This piece pulls a folding toggle against the back of a wall from a cap nut in the room, with 200 N along its length. The cap nut has 5 mm of blind M3 x 0.5 thread and drives the piece by jamming on its end. The washer under the cap bears on the fixture 3.4 mm beyond the cap's mouth. At the other end the piece screws right through a 4.95 mm thick M3 nut, and the folded toggle reaches 24.7 mm from that nut's centre back toward the cap. Up to 50 mm of board and fixture must fit between toggle and washer. With only 15.5 mm clamped, the end may stand no more than 100 mm into the cavity. Dry indoor use, 1,000,000 a year.

Clamping 50 mm needs at least 79 mm of rod: 50 for the wall, 24.7 for the folded toggle, 2.5 for half the nut and 1.6 inside the cap. The 100 mm cavity allows at most 117 mm. A length of 100 mm sits between the two, with spare rod to hold, and ends 83 mm behind a 15.5 mm stack.

The nut has to travel most of that length and the cap needs thread at the other end, so the thread runs from end to end. It is rolled on C10C wire of about the pitch diameter, which wastes no metal, and then zinc plated. At the thread's root 200 N gives 45 MPa.

A 0.3 mm chamfer takes both ends down to 2.4 mm, about the root of the thread, so that they start easily in nut and cap.

The model, in OpenSCAD:

```openscad
// Rod.

$fn = 96;

THREAD = 3;
ROD_LENGTH = 100;
ROD_CHAMFER = 0.3;

module rod() {
    r = THREAD / 2;
    rotate_extrude()
        polygon([
            [0, 0],
            [r - ROD_CHAMFER, 0],
            [r, ROD_CHAMFER],
            [r, ROD_LENGTH - ROD_CHAMFER],
            [r - ROD_CHAMFER, ROD_LENGTH],
            [0, ROD_LENGTH]
        ]);
}

rod();
```
